Dirty air passes from a swinging brush deck into a removable dust bin, and this seal bridges the gap between them. Heights are in mm above the floor. The deck's duct opening is 68 wide, from z 20 to 35, in a flat flange 80 wide from z 14 to 41; the bin's flat face leans by 0.6 degrees, as the flange does by 0.5 above z 20, and stands 7.9 behind the flange at its top edge and 8.0 at its lower edge. The deck turns about a level axis at z 20, close to the flange's plane: 6.8 degrees one way, which brings the flange's top edge nearer to the bin, and 4 degrees the other way. The seal must hold against 2 kPa, let the deck move freely and survive the bin being pulled out and pushed in every day. 100,000 are needed a year.

The gap changes as the deck swings. The flange's top edge is 21 mm above the pivot, so it moves 2.5 mm toward the bin at one end of travel and 1.5 mm away at the other. The gap there runs from 5.4 to 9.3 mm.

Soft foam 10 mm thick covers that range. It is squeezed by a fifth at rest, by nearly half at the tightest place, and still by a fifteenth, 0.7 mm, at the widest. A firm rubber lip would push mostly above the pivot, and so press the brush, which lies ahead of it, down on the floor and keep the deck from riding up.

The ring has the flange's outline, 80 x 27 mm, and the duct's opening, 68 x 15 mm. That leaves a rim 6 mm wide, enough for foam this thick to stand without folding. It is die-cut from sheet and stuck to the flange, so the bin only presses on it and slides away.

The model, in build123d:

```python
"""Duct gasket, lying flat: y is the height above the floor, and z runs through the foam, from the bin's side at 0 to the flange."""

import math
from build123d import *

DRAFT = 0.6
DUCT_W = 68
DUCT_Z = (20, 35)
DUCT_SEAL = 6
DUCT_FOAM = 10


def outline(*points, r=0):
    with BuildSketch() as sketch:
        Polygon(*points, align=None)
        if r:
            fillet(sketch.vertices(), r)
    return sketch.sketch


def rect(x0, x1, y0, y1, r=0):
    return outline((x0, y0), (x1, y0), (x1, y1), (x0, y1), r=r)


def prism(sketch, z0, z1, draft=None, on=Plane.XY):
    """The sketch at z0, drawn out to z1, narrowing by the draft; faces up to 3 high need none."""
    draft = (DRAFT if abs(z1 - z0) > 3 else 0) if draft is None else draft
    way, solids = on.z_dir * math.copysign(1, z1 - z0), []
    for face in sketch.faces():
        solid = Solid.extrude(on.offset(z0) * face, way * abs(z1 - z0))
        sides = [f for f in solid.faces() if abs(f.normal_at().dot(way)) < 0.5]
        solids.append(solid.draft(sides, Plane(on.offset(z0).origin, z_dir=way), draft) if draft else solid)
    return Part(solids) if len(solids) > 1 else solids[0]


def pad(sketch, z0, z1, draft=None, on=Plane.XY):
    add(prism(sketch, z0, z1, draft, on))


def duct_gasket_shape():
    return rect(-DUCT_W / 2 - DUCT_SEAL, DUCT_W / 2 + DUCT_SEAL, DUCT_Z[0] - DUCT_SEAL, DUCT_Z[1] + DUCT_SEAL, 3) - rect(-DUCT_W / 2, DUCT_W / 2, *DUCT_Z, 2)


shape = duct_gasket_shape()
thickness = DUCT_FOAM

with BuildPart() as piece:
    pad(shape, 0, thickness, 0)

result = piece.part
```
